Two soft pads a shaver, 600,000 a year, keep its heavy parts from buzzing and rattling in the plastic case. One fills the 2.8 mm gap between the flat of a small motor (13 mm wide, 25 mm long) and an 18 x 10 mm seat in the rear cover; the other fills a gap of 2.6 to 2.8 mm between the crest of a 14.3 mm round cell and a 10 x 19 mm seat in the frame, and must press the cell into its cradle.

Both gaps are about the same, so one pad serves both places. It is cut from 4 mm foam sheet with a steel-rule die, which needs only a flat outline and an even thickness.

In the 2.8 mm gap the foam is squeezed by 1.2 mm, or 30%. Over the cell's crest it is squeezed by up to 1.4 mm, or 35%. It therefore still presses when the mouldings vary by a few tenths.

The outline is 18 x 10 mm, the size of the smaller seat, with 1 mm corners. On the cell its long side lies along the axis, where the round surface stays in contact for the full 18 mm. Each pad is glued to its seat, so it stays in place while the case is closed.

The model, in CadQuery:

```python
"""Foam pad. One damps the motor, and one presses the cell into its cradle"""

import cadquery as cq

PAD_L = 18
PAD_W = 10
PAD_T = 4

result = (
    cq.Workplane("XY")
    .box(PAD_L, PAD_W, PAD_T, centered=(True, True, False))
    .edges("|Z")
    .fillet(1)
)
```
